The gearmotor's 4 mm output shaft sticks out through the side rail and carries a double belt pulley. Its free end needs support. Take the shaft's axis and the rail's outer face as datum, z outward, x along the robot, in mm.

The pulley has 18 mm flanges and turns between z 0.5 and 9.9; from there a 6.5 mm nose reaches to the bearing's inner ring at z 10.4. One belt leaves it forward, the other rearward, each to a wheel 52 away. The bearing is a flanged F624, 4 × 13 × 5, with its 15 × 1 flange on the pulley's side at z 10.4. The rail offers two M3 threads at x ±14, level with the shaft.

Tyres come within 20.3 of the axis fore and aft, from z 14 outward. The belts can pull the shaft's end along x with 50 N. The support must come off without disturbing the rail. Four a year.

The rail's threads lie inside the belts' loops, so the support passes the pulley there. Two round legs, 7.5 mm in diameter, stand there at x ±14 and clear the pulley's flanges by 1.25 mm. An M3 screw runs down each.

The legs carry a flat beam 2.4 mm thick with an 18 mm barrel in the middle. The barrel's seat is bored on the mill to 12.92 mm, so the bearing presses in from the pulley's side. Its flange lies in a 1 mm recess: it cannot move outward through the seat, and the pulley keeps it from coming back.

Powder-printed PA12 is strong enough. Each leg takes 25 N at 12.9 mm from the rail, 320 N mm on a section of 40 mm³, which is 8 MPa. At x ±17.75 the legs' outer sides also stay inside the space between the tyres.

The part in CadQuery (millimetres):

```python
"""Bearing bridge. Stands on the rail, with its legs inside the belts' loops, and carries the end of the drive shaft; the bearing's flange is caught between it and the pulley."""

import cadquery as cq

M3_CLEAR = 3.4
LEAD, GAP = 0.3, 0.2  # lead-in chamfers; room between printed and cut pieces
RUN_GAP = 0.5
NYLON_PRESS = 0.08
RAIL_IN = 53
RAIL_T = 8
RAIL_OUT = RAIL_IN + RAIL_T
DRIVE_BELT_W = 3
FLANGE_T = 0.8
PULLEY_Y, TRACK_W = RAIL_OUT + RUN_GAP, DRIVE_BELT_W + RUN_GAP
PULLEY_W = 3 * FLANGE_T + 2 * TRACK_W
END_BEARING, END_FLANGE_D, END_FLANGE_T = (4, 6.9, 13, 5), 15, 1  # F624, its flange
END_BEARING_Y = PULLEY_Y + PULLEY_W + RUN_GAP
END_SEAT_D = END_BEARING[2] - NYLON_PRESS
BRIDGE_D, BRIDGE_LEG_X, BRIDGE_LEG_D, BRIDGE_EAR_Y = 18, 14, 7.5, 73.8

under, ear = END_BEARING_Y - RAIL_OUT, BRIDGE_EAR_Y - RAIL_OUT
stop, top, r, recess = under + END_FLANGE_T, under + END_BEARING[3], END_SEAT_D / 2, END_FLANGE_D / 2 + GAP
legs = [(s * BRIDGE_LEG_X, 0) for s in (-1, 1)]

ears = (
    cq.Workplane("XY")
    .workplane(offset=under)
    .slot2D(2 * BRIDGE_LEG_X + BRIDGE_LEG_D, BRIDGE_LEG_D)
    .extrude(ear - under)
)
housing = cq.Workplane("XY").workplane(offset=under).circle(BRIDGE_D / 2).extrude(top - under)
seat = (
    cq.Workplane("XZ")
    .polyline([(0, under), (recess, under), (recess, stop), (r + LEAD, stop), (r, stop + LEAD), (r, top), (0, top)])
    .close()
    .revolve(360, (0, 0, 0), (0, 1, 0))
)

result = (
    cq.Workplane("XY")
    .pushPoints(legs)
    .circle(BRIDGE_LEG_D / 2)
    .extrude(under)
    .union(ears)
    .union(housing)
    .pushPoints(legs)
    .circle(M3_CLEAR / 2)
    .cutBlind(ear)
    .cut(seat)
)
```
